Design the cover for the electronics opening in a drone's roof; it also carries the antenna and a compass boom. Origin: the roof's surface, mid-opening, with the nose at −y. The opening is 54 x 164 with 4 mm corners. The roof is flat to x ±32 and then falls away with an 18 mm radius. M3 threads lie at x ±16, y ±89, and x ±35, y 0. The boom is a 9 mm tube with its axis at z 16 and its root at y −80; it carries about 20 g, 170 mm ahead. An antenna under a 31 mm square radome faces the sky at y −55. A 12 mm panel stop button goes at y 0, and a 16 x 28 x 5 receiver is bonded inside at y 32. Lead plugs need 6.5 mm holes. Leads reach up to 8.7 mm below the roof's surface. Rain must stay out. Quantity 60 a year; no moulds; chamber 200 x 250 x 330 mm.

Boom socket, antenna seat and cover in one piece save joints that could leak. Sintered PA12 makes that shape without a mould. The lid stands on its tail and is 206 mm tall, within the chamber.

A 3 mm rim, 64 x 192 mm, lies on the roof's flat. Its groove is 1.3 mm deep and squeezes a 2 mm sponge cord by 0.7. Between end screws 178 mm apart the rim would lift, so ears on the roof's shoulders take a screw at mid-length on each side. The four end screws stand inside the cord, so bonded seal washers go under their heads to keep the rain out. A crown 9 mm high, a skirt 7 mm deep and two ribs stiffen it.

The ribs stand at x ±11 and leave 20.4 mm for the button's nut and the receiver. The hollow foot is 34 x 60 mm, wide enough for the radome. The boom sits 30 mm deep in a 9.4 mm bore, with room for glue. The antenna's lead enters through a 6.5 mm hole in the foot's top. The compass lead's way is also 6.5 mm wide, and lies on the boom's axis. The foot is 21.5 mm high, so that its ceiling at z 19.5 clears the way's top at z 19.25. An 18 mm foot would not pass the plug: even with the way 2.3 mm below the axis, the foot's ceiling and the floor of the boom's bore would leave only 4.7 mm of its height free.

The part in CadQuery (millimetres):

```python
"""Front lid. It carries the stop switch, and the mast's foot: the socket of the compass boom and the seat of the satellite antenna."""

import cadquery as cq

TUBE_W = 100
TUBE_H = 68
TUBE_R = 18
TUBE_Z = 338
ROOF_Z = TUBE_Z + TUBE_H / 2
FRONT_LID_Y = -70
FRONT_OPENING_L = 164
ROOF_OPENING, LID_BASE, LID_SEAL, LID_CROWN = (54, 0, 4), (64, 14, 7), (59, 11.5, 5), (24, -5, 4)  # width, reach beyond the opening's ends, corner
LID_RIM, LID_WALL, LID_PLAY, LID_GLAND = 3, 1.6, 0.4, 1.3
LID_H, LID_DEEP, LID_RIB_X = 9, 7, 11  # crown, skirt and ribs keep it stiff on its seal
LID_SCREW_OUT, LID_EAR_X, LID_EAR_D = 7, 35, 10  # two screws beyond each end of the opening, and one in an ear at the middle of each side
CORD_GROOVE = 2.5
SWITCH_Y = -70
SWITCH_HOLE = 12.4
M3_CLEAR = 3.4
LEG_SOCKET_D = 14
ANCHOR_PITCH = 32
MAST_Z = 388
MAST_TO = -150
FOOT_Y, FOOT_W, FOOT_L, FOOT_H, FOOT_WALL, FOOT_NOSE = -118, 34, 60, 21.5, 2, -180  # the foot's ceiling clears the compass lead's way
BOOM_SEAT, MAST_WAY = 9.4, 6.5  # bores for the boom, and for the leads with their plugs
ANTENNA_Y = -125


def corners(pitch, y=0):
    """Four places on a rectangle about (0, y)."""
    return [(sx * pitch[0] / 2, y + sy * pitch[1] / 2) for sx in (-1, 1) for sy in (-1, 1)]


def lid_screws(length, y=0):
    return corners((ANCHOR_PITCH, length + 2 * LID_SCREW_OUT), y) + [(s * LID_EAR_X, y) for s in (-1, 1)]


def sized(outline, length):
    """(width, length, radius) of an outline of the lid whose opening has this length."""
    width, beyond, radius = outline
    return width, length + 2 * beyond, radius


def rounded(size, out=0):
    """A rectangle of (width, length, radius), grown by out all round."""
    width, length, radius = size
    return cq.Sketch().rect(width + 2 * out, length + 2 * out).vertices().fillet(radius + out).reset()


def level(z, y=0):
    """A level workplane at height z, with its origin at y."""
    return cq.Workplane("XY", origin=(0, y, z))


def lofted(lower, z0, upper, z1):
    return level(z0).placeSketch(lower, upper.moved(cq.Location(cq.Vector(0, 0, z1 - z0)))).loft()


def cord_groove(size):
    outer = level(0).placeSketch(rounded(size, CORD_GROOVE / 2)).extrude(LID_GLAND)
    inner = level(0).placeSketch(rounded(size, -CORD_GROOVE / 2)).extrude(LID_GLAND)
    return outer.cut(inner)


def lid_hollow(length):
    inside = rounded(sized(ROOF_OPENING, length), -LID_PLAY - LID_WALL)
    crown = rounded(sized(LID_CROWN, length), -1)
    return (
        level(-LID_DEEP)
        .placeSketch(inside)
        .extrude(LID_DEEP + LID_RIM - 1)
        .union(lofted(inside, LID_RIM - 1, crown, LID_H - LID_WALL))
    )


def lid(length):
    """The cover without its foot; the origin is on the roof, in the middle of the opening."""
    opening = sized(ROOF_OPENING, length)
    tube = (
        cq.Workplane("XZ", origin=(0, 0, -TUBE_H / 2))
        .placeSketch(rounded((TUBE_W, TUBE_H, TUBE_R)))
        .extrude(LID_EAR_D, both=True)
    )
    ears = (  # they lie on the tube's shoulders
        level(LID_RIM)
        .slot2D(2 * LID_EAR_X + LID_EAR_D, LID_EAR_D)
        .extrude(-2 * LID_RIM)
        .cut(tube)
    )
    skirt = level(0).placeSketch(rounded(opening, -LID_PLAY)).extrude(-LID_DEEP)
    body = (
        level(0)
        .placeSketch(rounded(sized(LID_BASE, length)))
        .extrude(LID_RIM)
        .faces(">Z")
        .edges()
        .chamfer(1)
        .union(ears)
        .union(lofted(rounded(opening, 2), LID_RIM, rounded(sized(LID_CROWN, length)), LID_H))
        .union(skirt)
        .faces("<Z")
        .edges()
        .chamfer(0.6)
    )
    ribs = level(0).pushPoints([(-LID_RIB_X, 0), (LID_RIB_X, 0)]).box(LID_WALL, length, 2 * LID_H)
    cells = lid_hollow(length).cut(ribs)
    screws = level(0).pushPoints(lid_screws(length)).circle(M3_CLEAR / 2).extrude(LID_RIM, both=True)
    return body.cut(cells).cut(cord_groove(sized(LID_SEAL, length))).cut(screws)


axis, foot_y, boom_y = MAST_Z - ROOF_Z, FOOT_Y - FRONT_LID_Y, MAST_TO - FRONT_LID_Y

nose_y = foot_y - FOOT_L / 2 + 2 * FOOT_WALL
nose_l = FOOT_Y - FOOT_L / 2 + 2 * FOOT_WALL - FOOT_NOSE
web_h = axis - LID_RIM + 1
socket = cq.Workplane("XZ", origin=(0, nose_y, axis)).circle(LEG_SOCKET_D / 2 - 0.5).extrude(nose_l)
web = cq.Workplane("XZ", origin=(0, nose_y, axis - web_h / 2)).rect(6, web_h).extrude(nose_l)
foot = (
    level(LID_RIM - 1, foot_y)
    .placeSketch(rounded((FOOT_W, FOOT_L, 5)))
    .extrude(FOOT_H - LID_RIM + 1)
    .faces(">Z")
    .edges()
    .chamfer(1)
    .union(socket.union(web))
    .cut(lid_hollow(FRONT_OPENING_L))
)

ceiling = level(FOOT_H - FOOT_WALL, foot_y)
chamber = ceiling.rect(FOOT_W - 3 * FOOT_WALL, FOOT_L - 4 * FOOT_WALL).extrude(-(FOOT_H - FOOT_WALL - LID_H))
shaft = ceiling.rect(2 * LID_RIB_X - LID_WALL - 1, FOOT_L - 4 * FOOT_WALL).extrude(-(FOOT_H - FOOT_WALL))
boom = cq.Workplane("XZ", origin=(0, boom_y, axis))
boom_seat = boom.circle(BOOM_SEAT / 2).extrude(MAST_TO - FOOT_NOSE)
lead_way = boom.circle(MAST_WAY / 2).extrude(-(MAST_TO - FOOT_Y + FOOT_L / 2 + 8))  # way for the compass lead and its plug
antenna_way = level(FOOT_H, ANTENNA_Y - FRONT_LID_Y).circle(MAST_WAY / 2).extrude(-FOOT_WALL)
switch_hole = level(LID_H, SWITCH_Y - FRONT_LID_Y).circle(SWITCH_HOLE / 2).extrude(-LID_WALL)

front_lid = (
    lid(FRONT_OPENING_L)
    .union(foot)
    .cut(chamber)
    .cut(shaft)
    .cut(boom_seat)
    .cut(lead_way)
    .cut(antenna_way)
    .cut(switch_hole)
)

result = front_lid
```
